Wanted: the small gear between a robot's gear motor and its wheel gear, 100 a year.

- It meshes with an 80-tooth spur gear of module 1.25 and 20° pressure angle, 12 mm wide, at 62.5 mm between centres. That gear's teeth are thinned by 0.1 mm; the pair should have 0.2 mm of backlash.
- The motor shaft's seat is 12 mm thick and 12.7 mm long, between a 16 mm shoulder and an M5 end thread with a 21 mm washer.
- A 4 x 4 x 10 key sits 2.5 mm deep in the shaft.
- Torque is 3.3 N m in steady running and 7.5 N m at the peak, at 516 rpm, in both directions.
- It runs in grease, in a pocket 32 mm across.

The centre distance leaves a pitch diameter of 25 mm, hence 20 teeth and a ratio of 4:1. The tip diameter of 27.5 mm clears the pocket by 2.25 mm all round.

At the peak, the teeth carry 7.5 / 0.0125 = 600 N. With a Lewis factor of 0.32, the root stress is 600 / (12 × 1.25 × 0.32) = 125 MPa. Alloy steel 42CrMo4 takes that with a wide margin, in both directions. The blank is turned, the keyway broached and the teeth hobbed.

The width is 13 mm. That spans the mating gear's 12 mm and stands 0.3 mm beyond the shaft's seat, so the end washer clamps the pinion and not the shaft.

There is no hub. The keyway's corners still leave about 2.9 mm to the root circle. Thinning these teeth by 0.1 mm completes the backlash.

The model, in CadQuery:

```python
"""Pinion."""

import math
import cadquery as cq

MODULE = 1.25
PINION_TEETH = 20
BACKLASH = 0.1
PINION_W = 13
SHAFT_D = 12
PINION_KEY = (4, 10, 2.5)


def teeth(count):
    """An involute spur gear of 20 degrees, with a tooth on +x."""
    def involute(r):
        angle = math.acos(min(base / r, 1))
        return math.tan(angle) - angle

    def point(r, tooth, side):
        angle = 2 * math.pi * tooth / count + side * (half + involute(pitch) - involute(r))
        return r * math.cos(angle), r * math.sin(angle)

    pitch = MODULE * count / 2
    base, root, tip = pitch * math.cos(math.radians(20)), pitch - 1.25 * MODULE, pitch + MODULE
    half, foot = (math.pi * MODULE / 2 - BACKLASH) / (2 * pitch), max(base, root)
    outline = cq.Workplane("XY").moveTo(*point(root, 0, -1))
    for k in range(count):
        if foot > root:
            outline = outline.lineTo(*point(foot, k, -1))
        outline = (
            outline.threePointArc(point(pitch, k, -1), point(tip, k, -1))
            .lineTo(*point(tip, k, 1))
            .threePointArc(point(pitch, k, 1), point(foot, k, 1))
        )
        if foot > root:
            outline = outline.lineTo(*point(root, k, 1))
        outline = outline.lineTo(*point(root, k + 1, -1))
    return outline.close()


def keyway_top(key, d):
    return d / 2 - key[2] + key[0] + 0.3


def make_pinion():
    bore = cq.Workplane("XY").circle(SHAFT_D / 2).extrude(PINION_W)
    keyway = cq.Workplane("XY").box(
        keyway_top(PINION_KEY, SHAFT_D), PINION_KEY[0], PINION_W, centered=(False, True, False)
    )
    return teeth(PINION_TEETH).extrude(PINION_W).cut(bore).cut(keyway)


result = make_pinion()
```
